Torque of up to 160 N m has to pass from a 30 mm shaft to a plastic track sprocket, in mud, on 200 drives a year. Measured outward from the shaft's shoulder, the shaft ends at 49 mm, its 8 × 7 × 40 mm key is centred at 25 mm and stands 3 mm proud, and an end bolt with a washer holds the joint; the sprocket, 20 mm thick, lies from 25 to 45 mm with a 50 mm bore and six M8 bolts in 14 mm steel sleeves on a 76 mm circle, outside which its lightening holes begin at a radius of 58 mm. The belt's guide horns pass at a radius of 74.5 mm.

Plastic can't hold a key at this torque, so a steel hub takes the key and spreads the load over six bolts. At the key 160 N m makes 10.7 kN. Over 32 mm of flat length and 3 mm of height that is 111 MPa, which S235 carries.

The hub is 50 mm long, 1 mm more than the shaft's end, so the end washer clamps the hub and not the shaft. A flange 98 mm in diameter and 10 mm thick backs the sprocket. It covers the sleeves completely and stops short of the lightening holes and the guide horns. Its six holes are tapped M8, so no nuts are needed behind it.

A 49.9 mm spigot centres the sprocket. I turn spigot, flange and bore in one chucking so that the sprocket runs true, then broach the keyway, drill and tap, and zinc plate.

The model, in CadQuery:

```python
"""Sprocket hub. z runs outward along the shaft from the vehicle's middle; the shaft's shoulder is at z = 455."""

import cadquery as cq

TRACK_X = 490
SHAFT_D = 30
HUB_FROM, HUB_TO, HUB_D, HUB_FLANGE_D, HUB_FLANGE_T, HUB_BOLT_R = 455, 505, 50, 98, 10, 38
KEY = (8, 7, 4)
SPROCKET_T = 20

HUB_FACE = TRACK_X - SPROCKET_T / 2
KEYWAY_TO = SHAFT_D / 2 + KEY[1] - KEY[2] + 0.3


def sprocket_hub_profile():
    """The half section (radius, z) of a round piece."""
    bore, r, spigot, flange, back = SHAFT_D / 2, HUB_D / 2, HUB_D / 2 - 0.05, HUB_FLANGE_D / 2, HUB_FACE - HUB_FLANGE_T
    return [(bore, HUB_FROM + 1), (bore + 1, HUB_FROM), (r - 0.5, HUB_FROM), (r, HUB_FROM + 0.5), (r, back), (flange - 0.5, back), (flange, back + 0.5),
            (flange, HUB_FACE - 0.5), (flange - 0.5, HUB_FACE), (spigot, HUB_FACE), (spigot, HUB_TO - 1), (spigot - 1, HUB_TO), (bore + 0.5, HUB_TO), (bore, HUB_TO - 0.5)]


hub = cq.Workplane("XZ").polyline(sprocket_hub_profile()).close().revolve(360, (0, 0, 0), (0, 1, 0))

keyway = (
    cq.Workplane("XY", origin=(0, 0, HUB_FROM))
    .box(KEYWAY_TO, KEY[0], HUB_TO - HUB_FROM, centered=(False, True, False))
)

bolt_holes = (
    cq.Workplane("XY", origin=(0, 0, HUB_FACE))
    .polarArray(HUB_BOLT_R, 30, 360, 6)
    .circle(8 / 2)  # M8
    .extrude(-HUB_FLANGE_T)
)

result = hub.cut(keyway).cut(bolt_holes)
```
